Gas leaves our chamber's turbopump sideways, into a backing valve with a KF40 inlet. Design the connection between the two, 200 a year.

Datum: the pump's vertical axis, and the underside of its base.
- **Base:** 6061 aluminium, 140 mm across. The exhaust way is 32 mm in bore, 30 mm above the underside. It opens in a socket 38.2 mm across and 5 mm deep. This joint is never undone and must stay vacuum-tight.
- **Valve:** its KF40 face stands 108 mm from the axis. The centring ring keeps the two KF faces 3.9 mm apart. This joint is opened for service, with a standard clamp.
- **Pump rim:** from 52 mm up, the pump is 160 mm across.

The valve weighs about 3 kg, with its centre of mass 190 mm from the axis, and hangs on this part. Inside there is vacuum with fluorinated exhaust gas. The base is water-cooled.

The permanent joint settles the material: to be welded to a 6061 base, the part must be aluminium too. It is turned in one piece from 6061-T6, so the weld at the base is its only one.

A 38.1 mm tube fits the socket with 0.1 mm of play and stands on its floor. The bore is 32 mm, like the exhaust way, so there is no step to collect deposits. The outer end is a standard KF40 flange: 55 mm across, a 15° cone behind for the clamp, and a 41.2 mm recess for the centring ring.

The face has to lie at 108 - 3.9 = 104.1 mm from the axis, which makes the part 39.1 mm long. The flange reaches up to 57.5 mm, level with the pump's rim, but its back is 18.8 mm outside that rim. The clamp fits between.

The weld needs a gap in the base's rim. The tube's top lies at 49 mm, 3 mm under the rim, which overhangs the joint by 10 mm, so under a whole rim no torch reaches the top of the seam. Up to 60 mm the rim belongs to the base, and the casing is bolted on above. The base's designer is therefore asked to have the rim milled back before welding, flush with the 140 mm body, over its full height from 52 to 60 mm, 50 mm wide and centred over the tube; the nearest casing screws, 38 mm to each side, stay clear. The tube is then welded in with the casing off. The flange needs no change for this: between the base and the flange's back, 28.8 mm are left for the torch. Without the cut, the seam can't be closed.

The valve's weight gives 29 N × 0.12 m = 3.5 N m at the base, or 1.3 MPa in the tube.

The model, in FreeCAD:

```python
"""Exhaust flange."""

import math

import FreeCAD as App
import Part
from FreeCAD import Vector

TURBO_BASE_R = 70
EXHAUST_D = 32
KF = {25: (40, 26.2, 25.4), 40: (55, 41.2, 38.1)}  # flange, recess and tube
KF_GAP = 3.9
BACKING_R = 194
BACKING_NOSE = 86


def turned(profile):
    """A profile of (r, z) revolved about z."""
    points = [Vector(r, 0, z) for r, z in profile]
    section = Part.Face(Part.makePolygon(points + points[:1]))
    return section.revolve(Vector(0, 0, 0), Vector(0, 0, 1), 360)


def kf_flange(size, length, bore):
    """A KF flange with its face on z = 0 and its tube toward -z."""
    outside, recess, tube = (d / 2 for d in KF[size])
    return turned([
        (bore / 2, -length),
        (tube, -length),
        (tube, -3 - (outside - tube) * math.tan(math.radians(15))),
        (outside, -3),
        (outside, 0),
        (recess, 0),
        (recess, -2.5),
        (bore / 2, -2.5),
    ])


EXHAUST_R = BACKING_R - BACKING_NOSE - KF_GAP

result = kf_flange(40, EXHAUST_R - TURBO_BASE_R + 5, EXHAUST_D)
Part.show(result)
```
